Six silicone wires, 0.6 mm each, run from the motor in a robot thumb to the palm and flex each time that the thumb swings. We need a piece that holds them still on the thumb's side, so that the motor's terminals feel nothing. The wires already carry their plug, which is wider than the bundle.

Datum: the swing axis is z, palm toward -y. The piece sits on the turning yoke, which offers a wall at y = 3, a ledge at z = 9 below it, and a 1.6 mm hole, 2.5 deep, in the wall at x = -3.8, z = 12.1. The wires must leave at (-2.7, -4.7, 12.1), level, heading 60° from +x toward -y.

Stay within 8 mm of the axis and under z = 14.3. The motor's 11 mm cap ends at (-0.2, 1.5, 5.5); its axis rises 26.5° toward +x. The loop pushes with about 0.5 N. Dry air, 200 a year.

The load is tiny and the shape awkward, with an eye at an odd angle on a thin arm, so I print it in PA12 and bond it.

Six 0.6 mm wires pack into a 1.8 mm circle. A 1.6 mm bore squeezes them by 0.2 mm and grips them without a clamp. The plug can't pass that bore, so the eye has a 0.5 mm slit on top and the soft wires are pressed in one by one, before the clip is bonded. A drop of neutral-cure silicone then closes the slit, or they could work out the way that they came. Both mouths of the bore are chamfered, because the wires bend there.

A 1.4 mm peg, 2.2 long, sits in the yoke's hole with 0.1 mm for glue on each side. A round peg alone would let the clip turn, so the arm also lies against the wall and stands on the ledge. The arm is 1.6 mm thick, 1.2 at the wall, and 4 mm high, and runs outside the motor's cap. Its outermost corner is 7.7 mm from the axis.

The model, in FreeCAD:

```python
"""Yoke wire clip."""

import FreeCAD as App
import Part
from FreeCAD import Vector

LEAD_IN = 0.3
END_PLAY = 0.1
MOTOR_FACE = 12.5
SEAT_Z = -MOTOR_FACE
BAND_Z = (4.6, 9)
TOP_HALF = 2.8
STOP_FACE = TOP_HALF + 0.2
LOOP_Z = 12.1  # height of the wires in the eye, and of the peg
CLIP_EYES = {"yoke": (-2.7, -4.7, -60), "bracket": (-17, -4, 135)}
CLIP_PEGS = {"yoke": (-3.8, STOP_FACE, 90), "bracket": (SEAT_Z, -0.3, 0)}
CLIP_ARMS = {  # the yoke's stands on the ledge, so that it can't turn on its peg; the bracket's is for a second clip, at the loop's other end
    "yoke": [(-3, STOP_FACE), (-6, STOP_FACE), (-6, -4.5), (-4.2, -6.4), (-3.3, -5.9), (-4.4, -4), (-4.4, 1.8), (-3, 1.8)],
    "bracket": [(SEAT_Z, 0.8), (-13.3, 0.8), (-16.7, -2.7), (-15.6, -3.8), (-11.5, -3.8), (-11.5, -TOP_HALF - END_PLAY), (SEAT_Z, -TOP_HALF - END_PLAY)],
}
CLIP_Z, CLIP_EYE_D, CLIP_EYE_L, CLIP_BORE, CLIP_SLIT = (BAND_Z[1], 13), 3.4, 2, 1.6, 0.5  # the bore is tight on the six wires
PEG_D = 1.4
PEG_L = 2.2


def on_loop(x, y, heading):
    """A place in the plane of the service loop, whose z points along the heading."""
    turn = App.Rotation(Vector(0, 0, 1), heading) * App.Rotation(Vector(0, 1, 0), 90)
    return App.Placement(Vector(x, y, LOOP_Z), turn)


def lead_in(place, diameter, size=LEAD_IN):
    """The chamfer at a bore's mouth; place points out of the bore."""
    cone = Part.makeCone(diameter / 2, diameter / 2 + size, size, Vector(0, 0, -size))
    return cone.transformed(place.toMatrix())


def wire_clip(host):
    """A slit eye on a pegged arm. It holds one end of the service loop to the yoke or the bracket."""
    eye, peg = on_loop(*CLIP_EYES[host]), on_loop(*CLIP_PEGS[host])

    points = [Vector(x, y, CLIP_Z[0]) for x, y in CLIP_ARMS[host]]
    arm = Part.Face(Part.makePolygon(points + points[:1])).extrude(Vector(0, 0, CLIP_Z[1] - CLIP_Z[0]))

    pin = Part.makeCylinder(PEG_D / 2, PEG_L)
    tip = [e for e in pin.Edges if e.CenterOfMass.z > PEG_L - 0.01]
    pin = pin.makeChamfer(LEAD_IN, tip).transformed(peg.toMatrix())

    low = Vector(0, 0, -CLIP_EYE_L / 2)
    barrel = Part.makeCylinder(CLIP_EYE_D / 2, CLIP_EYE_L, low).transformed(eye.toMatrix())
    bore = Part.makeCylinder(CLIP_BORE / 2, CLIP_EYE_L, low).transformed(eye.toMatrix())
    slit = Part.makeBox(CLIP_EYE_D, CLIP_SLIT, CLIP_EYE_L, Vector(-CLIP_EYE_D, -CLIP_SLIT / 2, -CLIP_EYE_L / 2))
    slit = slit.transformed(eye.toMatrix())

    clip = arm.fuse(pin).fuse(barrel).removeSplitter()
    clip = clip.cut(bore).cut(slit)
    for turn in (0, 180):
        flip = App.Placement(Vector(0, 0, 0), App.Rotation(Vector(1, 0, 0), turn))
        mouth = App.Placement(Vector(0, 0, CLIP_EYE_L / 2), App.Rotation())
        clip = clip.cut(lead_in(eye * flip * mouth, CLIP_BORE))
    return clip.removeSplitter()


result = wire_clip("yoke")
Part.show(result)
```
